Thirteen cables run up through the robot's swivel axis and twist by half a turn each way between two block clamps, 830 mm apart. Each clamp is 30 mm wide, with a round bore of 54 mm that splits across the middle. It would crush some cables and leave others loose, so we need a piece inside it that grips every one.

The cables are three of 13 mm, three of 11 mm and seven of 7 mm. They must not slide or turn in the clamp, and must not rub on each other there. All arrive finished, with connectors that are wider than the cable, and a fitter must be able to change one without unplugging the rest.

Expect oil mist and some grease. Both clamps take the same piece, so 1,000 robots a year need 2,000.

Each cable gets its own hole, as wide as the cable, in a round rubber block 30 mm long. The connectors cannot pass such holes, so a 1 mm slit leads from each hole to the rim and the cable is pressed in sideways. One 11 mm hole is boxed in by its neighbours, so its slit opens into the 7 mm hole outside it.

The block is 56 mm across in the middle, 2 mm over the clamp's bore. Closing the clamp shuts the slits and squeezes the rubber onto all thirteen cables at once.

The larger cables lie mostly toward the middle and the small ones fill the rim. At least 1.7 mm of rubber stays between holes, and about 3 mm outside them.

NBR withstands the oil and grease. The piece is moulded, holes and slits included, and tapers by 1.2° from its middle to both ends, so it leaves a mould that parts there.

CAD program (build123d, mm):

```python
"""Harness insert."""

import math
from functools import cache
from build123d import *

DRAFT = 1.2  # degrees


def corners(points):
    """The points that an outline passes at each corner (u, v, size): one if sharp, two for a chamfer (size < 0), three for a radius."""
    passed = []
    for before, (u, v, *size), after in zip(points[-1:] + points, points, points[1:] + points[:1]):
        here, size = Vector(u, v), size[0] if size else 0
        back, on = ((Vector(*p[:2]) - here).normalized() for p in (before, after))
        half = math.radians(back.get_angle(on)) / 2
        if size > 0:
            passed.append((here + back * (size / math.tan(half)), here + (back + on).normalized() * (size / math.sin(half) - size), here + on * (size / math.tan(half))))
        else:
            passed.append((here - back * size, here - on * size) if size else (here,))
    return passed


def outline(points):
    """A sketch from the corners of its outline."""
    passed = corners(points)
    with BuildSketch() as flat:
        with BuildLine():
            for corner, following in zip(passed, passed[1:] + passed[:1]):
                if len(corner) > 1:
                    ThreePointArc(*corner) if len(corner) == 3 else Line(*corner)
                if (following[0] - corner[-1]).length > 1e-6:
                    Line(corner[-1], following[0])
        make_face()
    return flat.sketch


def turned(profile, at=Location()):
    """A profile in (radius, height), revolved about the frame's z."""
    with BuildPart() as part:
        revolve(Plane.XZ * outline(profile), Axis.Z)
    return at * part.part


ANCHOR_BORE = 54
CABLE_D = {"main": 13, "wrist": 11, "signal": 7, "battery": 4, "link": 2, "earth": 5}
INSERT_L, INSERT_SQUEEZE, INSERT_SLIT = 30, 2, 1  # the squeeze, on the diameter, shuts the slits and grips the cables
LEADS = {  # kind of cable; its place in the whole harness, and in the trunk that goes on from the turret to the elbow
    "swivel power": ("main", (-18, 1), None), "swivel signal": ("signal", (-17, 13), None), "shoulder power": ("main", (17.5, -5), None), "shoulder signal": ("signal", (20, 6.5), None),
    "elbow power": ("main", (-5, 9), (-9.5, 8)), "elbow signal": ("signal", (-3, 21), (0, 15.5)), "roll power": ("wrist", (4, -9.5), (11, -8)), "roll signal": ("signal", (4.5, -20.5), (2.5, -15)),
    "bend power": ("wrist", (9, 6), (3.5, 3)), "bend signal": ("signal", (6, 20), (8.5, 13)), "twist power": ("wrist", (-9.5, -10.5), (-5, -7)), "twist signal": ("signal", (13, -16.5), (15, 2.5)),
    "tool": ("signal", (-4.5, -20.5), (-15, -3))}
SLITS_TO = {"roll power": "roll signal"}, {"bend power": "bend signal"}  # in each insert one inner hole opens into its neighbour, and all others to the rim


def insert(bore, column):
    r, taper = (bore + INSERT_SQUEEZE) / 2, INSERT_L / 2 * math.tan(math.radians(DRAFT))
    with BuildPart() as rubber:
        add(turned([(0, -INSERT_L / 2), (r - taper, -INSERT_L / 2), (r, 0), (r - taper, INSERT_L / 2), (0, INSERT_L / 2)]))
        holes = {name: Vector(places[column]) for name, (_, *places) in LEADS.items() if places[column]}
        with BuildSketch():
            for name, hole in holes.items():
                end = holes[SLITS_TO[column][name]] if name in SLITS_TO[column] else hole.normalized() * bore
                SlotCenterPoint((hole + end) / 2, end, INSERT_SLIT)
                with Locations(hole):
                    Circle(CABLE_D[LEADS[name][0]] / 2)
        extrude(amount=INSERT_L, both=True, mode=Mode.SUBTRACT)
    return rubber.part


@cache
def make_harness_insert():
    return insert(ANCHOR_BORE, 0)


result = make_harness_insert()
```
